Design the front ring that holds the window in a round pressure gauge, 3,000 a year, at most 32 mm across. The steel case is 27.3 mm outside, its front edge is broken by 0.2 mm, and a groove 26.9 mm in diameter lies 2.9 to 3.1 mm behind that edge, with a slope leading into it from the front and only 0.35 mm of wall beneath; inside a 26.2 mm bore the glass, 25.3 mm across, lies 0.8 mm behind the edge, and the ring must press a 23.5 x 1.5 mm O-ring onto its bevelled rim. The reader must see a scale 20.2 mm across, 4.4 mm behind the edge, and the ring must stand 150 N sideways by hand, -40 to 60 C, and 0.1 MPa in the case before a relief plug opens.

A wall of 0.35 mm under the groove is too thin for a screw thread, so the ring is a thin cap whose edge is rolled into the groove. I draw it from 0.3 mm sheet of 304 in a simple press tool, which suits 3,000 a year, then trim and polish it.

- The skirt is 27.4 mm inside, 0.05 mm clear of the case all round. Its last 0.8 mm is rolled in and catches 0.2 mm deep.
- The lip lands on the case's front edge, which fixes how far the O-ring is squeezed.
- Its 23 mm opening covers the 23.5 mm O-ring and leaves 1.4 mm around the scale, so the whole scale shows up to about 16 degrees off axis.
- The front corner is rounded to 0.6 mm outside and 0.3 mm inside, which the case's broken edge makes room for.

Gas at 0.1 MPa pushes on the 26.2 mm bore with 0.1 x 539 = 54 N. Over the O-ring's 78 mm circle, 1.2 mm from the skirt, that alone bends the lip with about 55 MPa.

The model, in FreeCAD:

```python
"""Bezel, as it sits once rolled onto the case. Z = 0 is its front face and -Z runs backward; the case's front edge lies at Z = -0.3."""

import math

import FreeCAD as App
import Part
from FreeCAD import Vector

BEZEL_D, BEZEL_L, BEZEL_R, OPENING_D = 28, 3.2, 0.6, 23
BEZEL_T, ROLL_L, GROOVE_D = 0.3, 0.8, 26.9  # the bezel's edge is rolled into a groove in the case
BEZEL_BORE = BEZEL_D - 2 * BEZEL_T
mouth_d = GROOVE_D

outer, inner, knuckle = BEZEL_D / 2, BEZEL_BORE / 2, ROLL_L - BEZEL_L

# the inner and outer corner rounds share one centre
cx, cz = outer - BEZEL_R, -BEZEL_R
inner_r = BEZEL_R - BEZEL_T
c45 = math.cos(math.radians(45))

p1 = Vector(OPENING_D / 2, 0, 0)
p2 = Vector(OPENING_D / 2, 0, -BEZEL_T)
p3 = Vector(cx, 0, -BEZEL_T)
p4 = Vector(inner, 0, cz)
p5 = Vector(inner, 0, knuckle)
p6 = Vector(mouth_d / 2, 0, -BEZEL_L)
p7 = Vector(mouth_d / 2 + BEZEL_T, 0, -BEZEL_L)
p8 = Vector(outer, 0, knuckle)
p9 = Vector(outer, 0, cz)
p10 = Vector(cx, 0, 0)

wall = Part.Wire([
    Part.LineSegment(p1, p2).toShape(),
    Part.LineSegment(p2, p3).toShape(),
    Part.Arc(p3, Vector(cx + inner_r * c45, 0, cz + inner_r * c45), p4).toShape(),
    Part.LineSegment(p4, p5).toShape(),
    Part.LineSegment(p5, p6).toShape(),
    Part.LineSegment(p6, p7).toShape(),
    Part.LineSegment(p7, p8).toShape(),
    Part.LineSegment(p8, p9).toShape(),
    Part.Arc(p9, Vector(cx + BEZEL_R * c45, 0, cz + BEZEL_R * c45), p10).toShape(),
    Part.LineSegment(p10, p1).toShape(),
])
bezel = Part.Face(wall).revolve(Vector(0, 0, 0), Vector(0, 0, 1), 360)

result = bezel
Part.show(result)
```
